Four of a spraying drone's arms carry a motor at the tip and a landing leg part-way along. Distances run from the inboard end.
- Two clamps, bored 15.875 mm and 14 mm long, hold the arm at 8 and 60 mm.
- A vertical 3 mm pin at 8 mm fixes its roll and length.
- The motor mount, with the same bore, grips from 485 to 524 mm. A 3 mm pin enters it from above at 492 mm.
- The leg's fitting is centred at 224 mm. Two horizontal M3 bolts cross the arm at 204 and 244 mm.
- Two 2.8 mm leads and one of 1.6 mm run inside and leave underneath at 381 mm. Their largest plug is 5.8 x 4.5 mm, and the exit has a rubber lining 0.6 mm thick.
- Hard landing: 510 N upward at the leg. Rotor: 28 N upward at 509 mm.
- Outdoors, with corrosive spray. 2,000 a year.

The landing load settles the wall. The last clamp's middle lies at 60 mm, so 510 N acts on a lever of 164 mm, which is 84 N m. A 15.875 mm tube with a 1.6 mm wall has a section modulus of 233 mm³ and sees 359 MPa. With a 0.9 mm wall it would be 558 MPa, beyond the roughly 500 MPa at which 7075-T6 yields. A softer alloy such as 6061, at about 275 MPa, fails even with the thick wall.

The part is stock tube sawn to 524 mm, drilled in a jig and anodised. The leg's bolt holes, 3.1 mm, lie at mid-height, where bending stress is least. The 12.7 mm bore leaves 4.8 mm below each bolt for the leads.

The exit hole is 10.5 mm and goes through the lower wall only. Lined, it leaves 9.3 mm, and the largest plug measures 7.3 mm across its corners. The tip's pin hole goes through the upper wall only.

The model, in FreeCAD:

```python
"""Leg arm."""

import FreeCAD as App
import Part
from FreeCAD import Vector

MOTOR_R = 575
TUBE_D = 15.875
LEG_ARM_WALL = 1.6  # with the feet's buffers, 360 MPa in a level landing at 1.5 m/s
PIN_D = 3
ARM_ROOT = 66
WIRE_HOLE_R, WIRE_HOLE_D = 447, 10.5  # the arm's leads come out here, underneath
INNER_CLAMP_R = 74
SADDLE_OUT = 15
SADDLE_CLAMPS = (-17, 0)
LEG_R = 290
TEE_HOOP_PITCH = 20
CROSS_HOLE = 3.1

X = Vector(1, 0, 0)
Y = Vector(0, 1, 0)
Z = Vector(0, 0, 1)

ARM_L = MOTOR_R + SADDLE_OUT - ARM_ROOT


def arm_with(wall):
    outer = Part.makeCylinder(TUBE_D / 2, ARM_L, Vector(0, 0, 0), X)
    bore = Part.makeCylinder(TUBE_D / 2 - wall, ARM_L + 2, Vector(-1, 0, 0), X)
    tube = outer.cut(bore)
    wire_hole = Part.makeCylinder(WIRE_HOLE_D / 2, TUBE_D, Vector(WIRE_HOLE_R - ARM_ROOT, 0, 0), -Z)
    inner_pin = Part.makeCylinder(PIN_D / 2, 2 * TUBE_D, Vector(INNER_CLAMP_R - ARM_ROOT, 0, -TUBE_D), Z)
    saddle_pin = Part.makeCylinder(PIN_D / 2, TUBE_D, Vector(MOTOR_R + SADDLE_CLAMPS[0] - ARM_ROOT, 0, 0), Z)
    return tube.cut([wire_hole, inner_pin, saddle_pin])


part = arm_with(LEG_ARM_WALL)
for dx in (-TEE_HOOP_PITCH, TEE_HOOP_PITCH):
    part = part.cut(Part.makeCylinder(CROSS_HOLE / 2, 2 * TUBE_D, Vector(LEG_R - ARM_ROOT + dx, -TUBE_D, 0), Y))

result = part
Part.show(result)
```
